- Holds the two side plates of a robot's track frame apart, midway between two wheels, and ties the removable outer plate to the inner one.
- Plate faces: 125 mm apart.
- An M10 x 25 bolt enters each end from outside, through a 2 mm washer and a 4.76 mm plate with a 10.5 mm hole. Each bolt is tightened to about 25 kN.
- Neighbours: two 140 mm wheels, whose axes lie 92 mm to either side and 55 mm lower.
- Mud and water; the outer bolt is undone at every belt change.
- 60 a year.

The bolts' clamping force is the real load. A 20 mm round bar with an M10 thread leaves 236 mm² of steel: 25,000 / 236 = 106 MPa. Under the chamfered end, round a 10.5 mm hole, it presses on the plate with about 127 MPa. S235 takes both, so a stronger steel buys nothing.

At 20 mm the bar passes the wheels with 27 mm to spare, enough for mud to fall through.

It is turned to 125 mm with both ends faced square, since they set the plates' distance. A bolt reaches 25 - 2 - 4.76 = 18.2 mm into the spacer. The thread is 22 mm deep and the drilled hole 27 mm, so the bolt clamps before it bottoms. Both ends are alike, and it can't be fitted the wrong way round. Zinc plating keeps the outer bolt removable.

The part in FreeCAD (millimetres):

```python
"""Frame spacer."""

import math
import FreeCAD as App
import Part
from FreeCAD import Vector

EDGE = 0.5  # lead-in on turned ends
AXLE_TAP = 22
TAPPED_END = [(0, AXLE_TAP + 5 + 8.5 / 2 / math.tan(math.radians(70))), (8.5, AXLE_TAP + 5), (8.5, AXLE_TAP), (10, AXLE_TAP), (10, 0)]  # M10, as (diameter, depth)
FRAME_GAP = 125
FRAME_SPACER_D = 20


def half_section(*rows):
    """What is revolved about z: corners as (diameter, z) or (diameter, z, chamfer)."""
    points, corners = [Vector(row[0] / 2, 0, row[1]) for row in rows], []
    for k, (row, here) in enumerate(zip(rows, points)):
        beside = (points[k - 1], points[(k + 1) % len(rows)])
        corners += [here + (p - here).normalize() * row[2] for p in beside] if len(row) > 2 else [here]
    return Part.Face(Part.makePolygon(corners + corners[:1]))


section = half_section(*TAPPED_END, (FRAME_SPACER_D, 0, EDGE), (FRAME_SPACER_D, FRAME_GAP, EDGE), *[(d, FRAME_GAP - z) for d, z in TAPPED_END[::-1]])

result = section.revolve(Vector(0, 0, 0), Vector(0, 0, 1), 360)
Part.show(result)
```
